Twenty of these a year close the rear of a robot arm's base and carry its sockets. Heights z are from the arm's foot and y is sideways from its middle.

The base's flat rear face has an opening from y = -27 to 27 and z = 32 to 112, with M4 threads at y = ±34, z = 26 and 118. An earth stud with an M4 screw stays in that face at y = 33.5, z = 92. Its ring terminal is 8 mm across and reaches up to z = 101.5; the panel must come off without touching it.

Three items are held by lock nuts: an M25 power socket at (7, 56) with a 32 mm flange, an M16 signal socket at (7, 94) with a 20 mm flange, and an M12 push button at (-15, 84) with a 19 mm collar. Expect 100 N of push or pull on a plug. Indoors, dry.

A flat sheet does this, laser-cut with all its holes in one go. I choose 5052-H32, 3.04 mm thick. A 100 N push across the 54 mm opening bends it with 1350 N mm. On the line through both sockets about 38 mm of sheet is left, so the stress is near 23 MPa, and the sheet stays firm under the lock nuts.

The panel is 80 x 108 mm, which covers the opening and gives each M4 screw 6 mm from its centre to the edge. The socket holes are 0.3 mm over their threads.

The earth stud lies inside that outline. A hole round it would trap the terminal's wire, so I cut a notch that is open to the side, from z = 86 to 104. It clears the terminal by 1 mm beside and 2.5 mm above, and the panel lifts off with the earth still connected.

The model, in build123d:

```python
"""Connector panel, drawn flat: x runs sideways from the arm's middle, y up from its foot, and z through the sheet from its outer face."""

import math
from functools import cache
from build123d import *

CLEAR = {1.6: 1.8, 2: 2.4, 2.5: 2.9, 3: 3.4, 4: 4.5, 5: 5.5, 6: 6.6, 12: 13.5}
PANEL, PANEL_T, PANEL_Z = (80, 108), 3.04, 72
PANEL_SCREWS = [(y, PANEL_Z + z) for y in (-34, 34) for z in (-46, 46)]
PANEL_POWER, PANEL_SIGNAL, PANEL_BUTTON, SOCKET_D, SIGNAL_D, BUTTON_D = (7, 56), (7, 94), (-15, 84), 25, 16, 12
BASE_EARTH = (33.5, PANEL_Z + 20)
ADD = Mode.ADD
CUT = Mode.SUBTRACT


def spot(axis, at, h):
    return Vector(*{"x": (h, *at), "y": (at[0], h, at[1]), "z": (*at, h)}[axis])


def on(axis, h):
    return {"x": Plane.YZ.offset(h), "y": Plane.XZ.offset(-h), "z": Plane.XY.offset(h)}[axis]


def outline(corners):
    """A polygon of (u, v) or (u, v, corner radius)."""
    points, runs = [Vector(c[0], c[1]) for c in corners], []
    for k, (c, p) in enumerate(zip(corners, points)):
        a, b = (points[k - 1] - p).normalized(), (points[(k + 1) % len(points)] - p).normalized()
        r, half = c[2] if len(c) > 2 else 0, math.radians(a.get_angle(b)) / 2
        runs.append([p + a * (r / math.tan(half)), p + (a + b).normalized() * (r / math.sin(half) - r), p + b * (r / math.tan(half))] if r else [p])
    edges = []
    for run, after in zip(runs, runs[1:] + runs[:1]):
        edges += [Edge.make_three_point_arc(*run)] if len(run) > 1 else []
        edges += [Edge.make_line(run[-1], after[0])] if (run[-1] - after[0]).length > 1e-6 else []
    return Face(Wire(edges))


def rect(u0, u1, v0, v1, r=0):
    return outline([(u0, v0, r), (u1, v0, r), (u1, v1, r), (u0, v1, r)])


def prism(face, axis, a, b, mode=ADD):
    return extrude(on(axis, a) * face, amount=abs(b - a), dir=spot(axis, (0, 0), math.copysign(1, b - a)), mode=mode)


def turned(profile, axis="z", places=((0, 0),), mode=ADD):
    """Revolves a profile of (diameter, height) about each place."""
    face = Face(Wire.make_polygon([spot(axis, (d / 2, 0), h) for d, h in profile]))
    solid = Solid.revolve(face, 360, Axis((0, 0, 0), spot(axis, (0, 0), 1)))
    return add([solid.moved(Location(spot(axis, p, 0))) for p in places], mode=mode)


def rod(d, axis, a, b, places=((0, 0),), mode=ADD):
    return turned([(0, a), (d, a), (d, b), (0, b)], axis, places, mode)


def drill(d, axis, a, b, places=((0, 0),)):
    return rod(d, axis, a, b, places, CUT)


@cache
def make_connector_panel():
    with BuildPart() as panel:
        prism(rect(-PANEL[0] / 2, PANEL[0] / 2, PANEL_Z - PANEL[1] / 2, PANEL_Z + PANEL[1] / 2, 6), "z", 0, PANEL_T)
        prism(rect(BASE_EARTH[0] - 5, PANEL[0], BASE_EARTH[1] - 6, BASE_EARTH[1] + 12, 3), "z", 0, PANEL_T, CUT)  # it comes off past the earth stud
        drill(CLEAR[4], "z", 0, PANEL_T, PANEL_SCREWS)
        for d, at in ((SOCKET_D, PANEL_POWER), (SIGNAL_D, PANEL_SIGNAL), (BUTTON_D, PANEL_BUTTON)):
            drill(d + 0.3, "z", 0, PANEL_T, [at])
    return panel.part


result = make_connector_panel()
```
